- Catches grit and litter from the water that a floor scrubber sucks up, before it settles in the dirty-water tank.
- Hangs in the tank's top opening. Datum: the middle of the basket's place, at the height of the tank's top.
- The opening has a notch there, 110 mm wide and 238 mm long from front to rear.
- A seal lies on the tank's top from 127 mm out, to front and rear; the lid above it leaves 6 mm.
- Water and air arrive sideways from a 38 mm pipe. Its mouth is 76 mm to one side of the middle, 42 mm below the top; the rubber round it is 46 mm across.
- Water must drain at least as freely as the pipe's 32 mm bore brings it.
- Lifted out, emptied and rinsed by hand, daily.
- 300 a year.

One blank of 1 mm stainless 304, laser-cut and folded, makes the whole basket: no welds to trap dirt and no tool to pay for. Raw cut edges and square corners on the lips would cut the hand that lifts and rinses it. So the blank is deburred on both faces before it is folded, slots included, and the lips' corners are rounded to 3 mm.

The jet decides the sides. The rubber round it reaches 65 mm below the tank's top, so the near side ends at 71 mm and lets it in. The far side rises to 8 mm below the top and breaks it. Below the low side there is still about a litre for debris. But the basket also drops in the wrong way round: the high side then faces the pipe, and the grit falls into the tank beside it. So each lip has an arrow that points to the pipe, engraved 0.2 mm deep by the laser that cuts the blank.

Lips at front and rear reach 124 mm out. With the basket in the middle, they rest on 5 mm of the rim and stay 3 mm clear of the seal. But it has 2.5 mm of play to front and to rear, so a lip of 126 mm could slide up to 1.5 mm under the seal. At 124 mm, the basket stays 0.5 mm clear of the seal when it is pushed to one end, and its other lip still rests on 2.5 mm.

Fourteen slots of 80 × 3 mm in the floor hold back litter and coarse grit. Together they open about 3,300 mm², four times the pipe's 800 mm². The folded corners stay open by about 2 mm, which also drains, and is less than a slot's width. Walls 2 mm narrower at each upright edge would leave about 5 mm there, and let out grit that the slots hold back.

The model, in CadQuery:

```python
"""Debris basket: one blank, deburred on both faces before it is folded."""

import cadquery as cq

RECOVERY_OPENING = (330, 220)
BASKET_HALF = 52
BASKET_NOTCH = 9

y, floor, half = RECOVERY_OPENING[1] / 2 + BASKET_NOTCH - 3, -115, BASKET_HALF

# pushed to one end, its lip stays clear of the seal
ends = (
    cq.Workplane("YZ")
    .polyline([
        (-y - 8, 0), (-y - 0.5, 0), (-y - 0.5, floor - 0.5),
        (y + 0.5, floor - 0.5), (y + 0.5, 0), (y + 8, 0),
        (y + 8, 1), (y - 0.5, 1), (y - 0.5, floor + 0.5),
        (-y + 0.5, floor + 0.5), (-y + 0.5, 1), (-y - 8, 1),
    ])
    .close()
    .extrude(half - 2, both=True)  # the corners stay open by less than a slot's width
    # the bends: 1 inside, 2 outside
    .edges("|X")
    .filter(lambda e: abs(e.Center().y) < y + 1 and round(e.Center().z, 3) in (0, floor + 0.5))
    .fillet(1)
    .edges("|X")
    .filter(lambda e: abs(e.Center().y) < y + 1 and round(e.Center().z, 3) in (1, floor - 0.5))
    .fillet(2)
    # the lips' corners, for the hand
    .edges("|Z and (<Y or >Y)")
    .fillet(3)
)

# the jet comes in over the low side, and breaks on the high one
sides = (
    cq.Workplane("XZ")
    .polyline([
        (-half - 0.5, floor + 44), (-half - 0.5, floor - 0.5),
        (half + 0.5, floor - 0.5), (half + 0.5, -8),
        (half - 0.5, -8), (half - 0.5, floor + 0.5),
        (-half + 0.5, floor + 0.5), (-half + 0.5, floor + 44),
    ])
    .close()
    .extrude(y - 2, both=True)
    .edges("|Y")
    .filter(lambda e: round(e.Center().z, 3) == floor + 0.5)
    .fillet(1)
    .edges("|Y and <Z")
    .fillet(2)
)

slots = (
    cq.Workplane("XY", origin=(0, 0, floor))
    .rarray(1, 14, 1, 14)
    .slot2D(80, 3)
    .extrude(2, both=True)
)

# engraved arrows on the lips point to the pipe, on the low side
arrow = (
    cq.Workplane("XY", origin=(0, 0, 1))
    .polyline([(-8, 0), (-2, -2), (-2, -0.5), (8, -0.5), (8, 0.5), (-2, 0.5), (-2, 2)])
    .close()
    .extrude(0.2, both=True)
)

result = (
    ends.union(sides)
    .cut(slots)
    .cut(arrow.translate((0, -y - 5, 0)))
    .cut(arrow.translate((0, y + 5, 0)))
)
```
